The squeegee of a floor scrubber has two wiping edges with suction between them. This is the leading one: it must let dirty water in, while the rear one seals.

It lies against the front of a cast body. That face is concave, radius 650, 880 mm across the chord, and runs from 22 to 47 mm above the floor. Six M5 screws sit 35 mm above the floor at ±6.95, ±20.85 and ±34.75 degrees on that radius. A steel strip 18 mm high, centred on the screws, clamps it. These heights hold while the edge hangs straight and just touches the floor; in work, small wheels carry the body 3 mm lower, so that the edge folds by 3 mm on the floor.

It drags through water, detergent and grit for hours every day. The edge wears, and cleaners should get more than one setting out of it. 400 a year for new machines.

The edge has to bend, wipe and wear, so it is natural rubber, 3 mm thick. It is laser-cut as a flat strip and takes its curve when it is clamped to the body, so it needs no mould.

It is 46 mm high: 22 mm hang free under the body and can fold, and the rest lies against the body's face. It spans 874 mm of the body's 880.

Twelve notches in the lower edge, 5 wide and 10 high, let the water through to the suction while the rubber between them keeps its contact.

The six screw holes are slots, 5.5 wide and 4 mm longer upward. When the edge is worn, the screws are slackened and the blade is set up to 4 mm lower.

CAD program (build123d, mm):

```python
"""Front blade."""

import math
from build123d import *

BODY_TOP = 47
BODY_HALF = 440
FRONT_R, FRONT_Y, REAR_R, REAR_Y = 650, -280, 600, -185  # radii and centres of the blade faces
BLADE_T = 3
BLADE_SCREWS = 6
BLADE_SCREW_Z = 35
BLADE_WEAR = 4  # slots let a worn blade be set lower


def outline(corners, inset=0.0):
    """A face through corners (u, v) or (u, v, radius), moved inward by inset."""
    spots = [Vector(c[0], c[1]) for c in corners]
    hand = math.copysign(1, sum(a.cross(b).Z for a, b in zip(spots, spots[1:] + spots[:1])))
    ends = []
    for k, corner in enumerate(corners):
        come, go = (spots[k] - spots[k - 1]).normalized(), (spots[(k + 1) % len(spots)] - spots[k]).normalized()
        turn = math.atan2(come.cross(go).Z, come.dot(go))
        left = (Vector(-come.Y - go.Y, come.X + go.X)).normalized()
        tip = spots[k] + left * (hand * inset / math.cos(turn / 2))
        radius = corner[2] - inset * hand * math.copysign(1, turn) if len(corner) > 2 else 0
        back = radius * math.tan(abs(turn) / 2)
        ends.append((tip - come * back, tip + left * math.copysign(radius / math.cos(turn / 2) - radius, turn), tip + go * back) if radius > 0 else (tip,))
    edges = []
    for here, there in zip(ends, ends[1:] + ends[:1]):
        if len(here) == 3:
            edges.append(Edge.make_three_point_arc(*here))
        if (there[0] - here[-1]).length > 1e-4:
            edges.append(Edge.make_line(here[-1], there[0]))
    face = Face(Wire(edges))
    return face if face.normal_at().Z > 0 else -face


def facing(origin, normal):
    """A plane on a surface: z along the normal, x level."""
    normal = Vector(normal).normalized()
    return Plane(origin, Vector(0, 0, 1).cross(normal) if abs(normal.Z) < 0.999 else (1, 0, 0), normal)


def oblong(u0, u1, v0, v1, r=0):
    return [(u0, v0, r), (u1, v0, r), (u1, v1, r), (u0, v1, r)]


def slab(plane, corners, t, mode=Mode.ADD):
    """An outline on a plane, t thick."""
    extrude(plane * outline(corners), abs(t), dir=plane.z_dir * math.copysign(1, t), mode=mode)


def cut_out(plane, corners, t):
    slab(plane, corners, t, Mode.SUBTRACT)


def blade_span(r):
    return math.degrees(math.asin((BODY_HALF - 3) / r))


def blade_seats(way, out):
    """On the rear (1) or front (-1) blade, out from the body's face."""
    r, centre = (REAR_R, REAR_Y) if way > 0 else (FRONT_R, FRONT_Y)
    turns = [math.radians((blade_span(r) - (4.5 if way > 0 else 7.5)) * (2 * k / (BLADE_SCREWS - 1) - 1)) for k in range(BLADE_SCREWS)]
    return [facing(((r + way * out) * math.sin(a), centre + (r + way * out) * math.cos(a), BLADE_SCREW_Z), (way * math.sin(a), way * math.cos(a), 0)) for a in turns]


def blade_arc(way, out, t):
    """Inner radius, centre and half angle of a strip on the rear (1) or front (-1) face of the squeegee body."""
    face, centre = (REAR_R, REAR_Y) if way > 0 else (FRONT_R, FRONT_Y)
    return face + way * out - t * (way < 0), centre, blade_span(face)


way = -1
out = 0
t = BLADE_T
low = 0
high = BODY_TOP - 1
wear = BLADE_WEAR
slots = 12

r, centre, span = blade_arc(way, out, t)
with BuildPart() as strip:
    with Locations(Location((0, centre, 0), (0, 0, 90 - span))):
        add(Solid.revolve(Plane.XZ * outline(oblong(r, r + t, low, high)), 2 * span, Axis.Z))
    for seat in blade_seats(way, out + t + 1):
        cut_out(seat, oblong(-2.75, 2.75, -2.75, 2.75 + wear, 2.75), -t - 2)
    if slots:  # they let the water in
        with Locations((0, centre, 0)), PolarLocations(r, slots, 96 - span, 2 * span - 12, endpoint=True):
            Box(4 * t, 5, 20, mode=Mode.SUBTRACT)

result = strip.part
```
